Twenty times a year we bolt a 1.5 kg robot hand to an arm with an ISO 9409-1-50-4-M6 flange, and this piece joins them. Take the middle of the hand's wrist face at the palm side as origin, X to the fingers and Z to the back. The hand has a socket 34.5 mm wide and 39.5 deep, from Z 8.95 to 37.7. M2.5 screws come in from the back at X 9.5 and 33.5, Y ±5, and two 6 mm pins from the palm side at X 6.5 and 32.5.

The arm's flange must face the palm's way, so ours faces the back, no further than Z 80 and clear of a lid at Z 50, whose screw heads reach 51.8. M6 screws get 6 N m. Hand and payload turn the flange with about 4.6 N m about its axis. Three outside leads plug into the wrist face near Y -27 and need strain relief here. It works indoors.

At room temperature PLA is stiff enough, and a curved neck can be printed in one piece with tongue and disc. How warm the thumb's servo makes the tongue is to be tested. It stands on the end of its tongue, so the faces that bear in the socket and on the arm are upright walls. The rim of the flange disc then starts 38.5 above the bed, so it needs support, as does the throat of the neck.

The tongue is 39 x 34 x 28.5, with holes for heat-set inserts and reamed 6.02 holes in which the pins slip. The neck, 34 wide, turns a quarter to a disc of 63 by 6, whose face is at Z 69. A 31.3 spigot centres it, and a 6 mm hole takes the arm's locating pin.

The neck covers one screw place, so two M6 screws 50 apart do the work: 4.6 / 0.05 = 92 N each. Their holes are 9.1 wide for steel bushes, because PLA would creep under a screw at 6 N m. Only 1.95 of rim remains outside them, which is the weak spot. A curved eye in the neck's flank takes a tie round the leads.

CAD program (build123d, mm):

```python
"""Wrist adaptor."""

import math
from build123d import *

TONGUE_L, TONGUE_H = 39, 28.5  # with the cross-section of a servo
TONGUE_TOP = 37.7  # bears on the roof of the hand's socket
TONGUE_SCREWS = [(x, y) for x in (9.5, 33.5) for y in (-5, 5)]
TONGUE_LOW = TONGUE_TOP - TONGUE_H
PIN_X = (6.5, 32.5)
PIN_LEAD_IN = 6.8
PIN_HOLE = 6.02
PIN_DEPTH = 11.7  # in the tongue
LEAD_EYE_AT, LEAD_EYE = (-35, 34), (3, 5.2, 4.6)  # in the neck's flank, for a 3.6 tie round the three outside leads: radii and width
NECK_W, NECK_R, NECK_LOW, NECK_HIGH, NECK_THROAT = 34, 48, 6, 42, (-9, 51)
INSERT_L, INSERT_HOLE = 5, 3.5  # the hole of its data sheet, 0.5 under its knurl of 4
DISC_X, DISC_Z, DISC_D, DISC_T = -31, 63, 63, 6
FLANGE_PCD, FLANGE_PILOT, M6_CLEAR = 50, 31.5, 6.6
FLANGE_ANGLES, SPARE_ANGLE = (90, 270), 180  # two screws beside the neck; the outer hole stays empty
BUSH_HOLE = 9.1
DOWEL_D, DOWEL_ANGLE, DOWEL_DEPTH, DRILL_POINT = 6, 315, 8, 1.8  # right through the disc, behind the neck
UP = (Align.CENTER, Align.CENTER, Align.MIN)
DOWN = (Align.CENTER, Align.CENTER, Align.MAX)
FLIP = Rot(180, 0, 0)


def polar(radius, angle):
    return radius * math.cos(math.radians(angle)), radius * math.sin(math.radians(angle))


back = DISC_Z + DISC_T
with BuildPart() as adaptor:
    with BuildSketch(Plane.XZ):  # the neck turns a quarter from the flange to the wrist
        with BuildLine():
            RadiusArc((0, NECK_LOW), (-NECK_R, NECK_LOW + NECK_R), NECK_R)
            Polyline((-NECK_R, NECK_LOW + NECK_R), (-NECK_R, DISC_Z), (NECK_W - NECK_R, DISC_Z))
            ThreePointArc((NECK_W - NECK_R, DISC_Z), NECK_THROAT, (0, NECK_HIGH))
            Line((0, NECK_HIGH), (0, NECK_LOW))
        make_face()
    extrude(amount=NECK_W / 2, both=True)
    with Locations((TONGUE_L / 2, 0, TONGUE_LOW)):
        Box(TONGUE_L, NECK_W, TONGUE_H, align=UP)
    chamfer(adaptor.faces().sort_by(Axis.X)[-1].edges(), 1)
    with Locations((DISC_X, 0, DISC_Z)):
        Cylinder(DISC_D / 2, DISC_T, align=UP)
    with Locations((DISC_X - 1, 0, DISC_Z)):
        Box(NECK_W + 2, NECK_W, 2, align=DOWN)  # ledge at the foot of the neck
    with Locations((DISC_X, 0, back)):
        Cylinder(FLANGE_PILOT / 2 - 0.1, 3, align=UP)
        chamfer(adaptor.faces().sort_by(Axis.Z)[-1].edges(), 0.6)
        with Locations(*[polar(FLANGE_PCD / 2, angle) for angle in FLANGE_ANGLES]):
            Hole(BUSH_HOLE / 2, DISC_T)
        with Locations(polar(FLANGE_PCD / 2, SPARE_ANGLE)):
            Hole(M6_CLEAR / 2, DISC_T)
        with Locations(polar(FLANGE_PCD / 2, DOWEL_ANGLE)):  # takes the arm's locating pin
            Hole(DOWEL_D / 2, DOWEL_DEPTH)
            with Locations((0, 0, -DOWEL_DEPTH)):
                Cone(0, DOWEL_D / 2, DRILL_POINT, align=DOWN, mode=Mode.SUBTRACT)
    with Locations(*[(x, y, TONGUE_TOP) for x, y in TONGUE_SCREWS]):
        Hole(INSERT_HOLE / 2, INSERT_L + 1.5)  # for M2.5 heat-set inserts
    with Locations(*[Pos(x, 0, TONGUE_LOW) * FLIP for x in PIN_X]):
        CounterSinkHole(PIN_HOLE / 2, PIN_LEAD_IN / 2, PIN_DEPTH, 90)
        with Locations((0, 0, -PIN_DEPTH)):
            Cone(0, PIN_HOLE / 2, DRILL_POINT, align=DOWN, mode=Mode.SUBTRACT)
    with BuildSketch(Plane.YZ.offset(LEAD_EYE_AT[0])):
        with Locations((-NECK_W / 2, LEAD_EYE_AT[1])):
            Circle(LEAD_EYE[1])
            Circle(LEAD_EYE[0], mode=Mode.SUBTRACT)
    extrude(amount=LEAD_EYE[2] / 2, both=True, mode=Mode.SUBTRACT)

result = adaptor.part
```
